Two water pipes enter a small upright storage tank through its upper end. Design that end closure.

- It is welded to a stainless 304 shell, 76.2 mm outside diameter and 1.2 mm wall.
- A cooling coil with a 76.3 mm bore must slide on over the closure after welding. It is twisted open a little to slide on, then tightened.
- Up to 28 mm of the tank's height is available.
- Two stainless pipe collars are welded in, 15 mm either side of the axis. Each has a 12.4 mm spigot, 2 mm long, and a 14 mm shoulder that needs a flat seat.
- Pressure is 6.9 bar, pushing with about 2.8 kN; it must not burst at 20.7 bar.
- Drinking water inside, so no crevices at the seam.
- Quantity: 2,000 a year.

Pressure bends a flat end far more than it stretches the shell. Over the whole 72 mm bore a clamped flat disc 2 mm thick would see 0.75 × 0.69 × (36.1/2)² = 169 MPa. A 16 mm outside corner radius shortens the flat, and I estimate about 100 MPa, to be confirmed by a burst test.

The flat that remains is 76.2 − 32 = 44.2 mm across. The two collar shoulders span 30 + 14 = 44 mm, so the radius is as large as they allow.

Stainless 304 matches the shell. Spinning suits 2,000 a year without a press tool, and the two 12.5 mm holes are drilled in a jig. An 8 mm straight skirt brings the height to 24 mm and gives a butt weld with no lap to hold stale water. The skirt is 76.2 mm outside, which leaves the closed coil only 0.05 mm a side. A weld bead can stand prouder than that, so the coil passes the seam while it is twisted open; the bead must be kept low, or dressed where the coil catches.

The part in CadQuery (millimetres):

```python
"""Top head."""

import cadquery as cq

TANK_D = 76.2
HEAD_T = 2
HEAD_R = 16
HEAD_SKIRT = 8
COLLAR_HOLE = 12.5
PORT_PITCH = 30


def tank_head(*hole_xs):
    """A dished head, crown on z = 0 and skirt up."""
    head = (
        cq.Workplane("XY")
        .circle(TANK_D / 2)
        .extrude(HEAD_R + HEAD_SKIRT)
        .edges("<Z")
        .fillet(HEAD_R)
        .faces(">Z")
        .shell(-HEAD_T)
    )
    holes = (
        cq.Workplane("XY")
        .pushPoints([(x, 0) for x in hole_xs])
        .circle(COLLAR_HOLE / 2)
        .extrude(2 * HEAD_T, both=True)
    )
    return head.cut(holes)


result = tank_head(-PORT_PITCH / 2, PORT_PITCH / 2)
```
